This is the front half of a tilting camera housing on a small quadcopter, 300,000 a year. Sizes are from the tilt axis, with the lens level. The camera module has a body 8 mm square, from 1.6 mm ahead of the axis to 1.2 mm behind it, and a 4.6 mm lens tube that ends 6.1 mm ahead. The picture's horizon must come out within half a degree.

A trim plate, 12.4 x 6.3 x 1.1 mm with edges bevelled 25°, sits flush in front of the tube. It has a stub up to 0.5 mm high on its back, 4.5 mm to one side, and may go in either way round. The rear half joins at the axis, with 1.1 mm pins, 1.8 long, 5.9 mm to each side. The housing swings between cheeks 16.5 mm apart, in seats for 3 mm trunnions that reach 10.5 mm out, and must clear a wall at 5.8 mm radius.

Everything in this half faces along the lens, so an ABS moulding drawn that way and parted through the trunnions needs no slides.

The barrel is 11.2 mm across and 16.3 long, which leaves 0.2 mm to the wall and about 0.1 to each cheek. Half of each 3 mm trunnion is moulded on. A tapering snout carries the barrel forward to 7.2 mm, where the recess for the trim plate is 1.1 deep. Its sides lean 25° with the plate, so the thin rim thickens inward and fills. Two shallow pockets in its floor take the plate's stub whichever way round it goes in.

Two walls inside take the square module with 0.02 mm a side. The slack of 0.04 over 8 mm is 0.3°, inside the half degree. Their ends are flared to let the module in.

Bosses with 1.15 mm holes receive the rear half's pins. Outer walls are 0.95 mm, and 1.1 at the barrel's two ends.

The model, in CadQuery:

```python
"""Camera front."""

import math
import cadquery as cq

THIN = 0.95  # ribs and small mouldings
DRAFT = 1.0
FINE_DRAFT = 0.6  # ribs, bosses and pockets
GAP = 0.05  # between mouldings that close on each other
LEAD_IN = 0.3
GATE_STUB = 0.5  # room for what a trimmed gate leaves
BOSS_D = 3
BARREL_R = 5.6
BARREL_HALF = 8.15
SNOUT_BASE, SNOUT_FACE = (1.5, 15.9, 10.4), (7.2, 13.7, 7.6)  # distance from the axis, width, height
SNOUT_CORNER, SNOUT_BLEND, SNOUT_RIM = 1.7, 1.2, 0.25
PLATE_W = 12.4
PLATE_H = 6.3
PLATE_T = 1.1
PLATE_CORNER = 1.2
PLATE_BEVEL = 25  # its edge, so that the rim round it fills
PLATE_GATE_X, GATE_POCKET_D = 4.5, 1.6  # the gate on its back, and the pocket that takes it
TRUNNION_D = 3
TRUNNION_X = 10.4
CAMERA_PIN_X, CAMERA_PIN_D, CAMERA_PIN_L = 5.9, 1.1, 1.8
SENSOR_W = 8
SENSOR_Y0 = -1.6
LENS_TUBE_D = 4.6
SENSOR_PLAY = 0.02  # a side, between the walls that keep the horizon level


def tan(degrees):
    return math.tan(math.radians(degrees))


def rounded_rect(width, height, radius):
    return cq.Sketch().rect(width, height).vertices().fillet(radius).reset()


def along_x(diameter, half):
    return cq.Workplane("YZ", origin=(-half, 0, 0)).circle(diameter / 2).extrude(2 * half)


def along_y(diameter, xs, y0, y1, angle=0):
    """Round prisms at each x, with their full diameter at y0."""
    return (
        cq.Workplane("ZX", origin=(0, y0, 0))
        .pushPoints([(0, x) for x in xs])
        .circle(diameter / 2)
        .extrude(y1 - y0, taper=angle)
    )


def half_barrel(depth=0):
    """Half of the barrel, toward -y; with depth, the room in it."""
    half = BARREL_HALF - 1.15 * depth
    return (
        cq.Workplane("XZ")
        .rect(2 * half, 16)
        .extrude(8, taper=DRAFT)
        .intersect(along_x(2 * (BARREL_R - depth), half + 0.5))
    )


def snout(depth=0):
    """The box that carries the lens; with depth, the room in it."""
    (y0, w0, h0), (y1, w1, h1) = SNOUT_BASE, SNOUT_FACE
    share = 1 - bool(depth) * (PLATE_T + 1.2 * depth) / (y1 - y0)
    corner = SNOUT_CORNER - depth
    base = rounded_rect(w0 - 2 * depth, h0 - 2.08 * depth, corner)
    face = rounded_rect(
        w0 + share * (w1 - w0) - 2 * depth,
        h0 + share * (h1 - h0) - 2.08 * depth,
        corner,
    )
    return (
        cq.Workplane("XZ", origin=(0, -y0, 0))
        .placeSketch(base, face.moved(cq.Location(cq.Vector(0, 0, share * (y1 - y0)))))
        .loft(ruled=True)
    )


def half_trunnions():
    front_half = cq.Workplane("XY").box(30, 10, 10).translate((0, -5, 0))
    return along_x(TRUNNION_D, TRUNNION_X).faces("|X").edges().chamfer(0.2).intersect(front_half)


def make_camera_front():
    # The blend runs where the snout leaves the barrel
    blend = cq.selectors.BoxSelector((-8, -7, -6), (8, -1, 6), boundingbox=True)
    front = half_barrel().union(snout()).edges(blend).fillet(SNOUT_BLEND)
    front = front.faces("<Y").edges().fillet(SNOUT_RIM)
    front = front.union(half_trunnions()).cut(half_barrel(THIN)).cut(snout(THIN))

    plate = (
        cq.Workplane("ZX", origin=(0, -SNOUT_FACE[0], 0))
        .placeSketch(rounded_rect(PLATE_H + 2 * GAP, PLATE_W + 2 * GAP, PLATE_CORNER + GAP))
        .extrude(PLATE_T, taper=PLATE_BEVEL)
    )
    front = front.cut(plate).cut(along_y(LENS_TUBE_D + 2 * GAP, [0], -SNOUT_FACE[0], 0))

    # Sockets for the pins of the back
    room = snout(THIN / 2).union(half_barrel(THIN / 2))
    pins = (-CAMERA_PIN_X, CAMERA_PIN_X)
    sockets = along_y(BOSS_D + 0.2, pins, -SNOUT_FACE[0] + PLATE_T + THIN / 2, 0, FINE_DRAFT)
    front = front.union(sockets.intersect(room))

    # Two walls that take the sensor's square body between them
    x, lean = SENSOR_W / 2 + SENSOR_PLAY, tan(FINE_DRAFT)
    section = [
        (x - (SENSOR_Y0 + SNOUT_FACE[0]) * lean, -SNOUT_FACE[0]),
        (x - (SENSOR_Y0 + LEAD_IN) * lean, -LEAD_IN),
        (x + LEAD_IN, 0),
        (x + LEAD_IN + THIN, 0),
        (x + LEAD_IN + THIN + SNOUT_FACE[0] * lean, -SNOUT_FACE[0]),
    ]
    walls = (
        cq.Workplane("XY", origin=(0, 0, -BARREL_R))
        .polyline(section)
        .close()
        .extrude(2 * BARREL_R)
        .mirror("YZ", union=True)
    )
    front = front.union(walls.intersect(room))
    front = front.cut(along_y(CAMERA_PIN_D + GAP, pins, -CAMERA_PIN_L - 1, 1))

    # The faceplate goes in either way round, so its gate has a pocket at each end
    gates = (-PLATE_GATE_X, PLATE_GATE_X)
    return front.cut(
        along_y(GATE_POCKET_D, gates, -SNOUT_FACE[0], -SNOUT_FACE[0] + PLATE_T + GATE_STUB, DRAFT)
    )


result = make_camera_front()
```
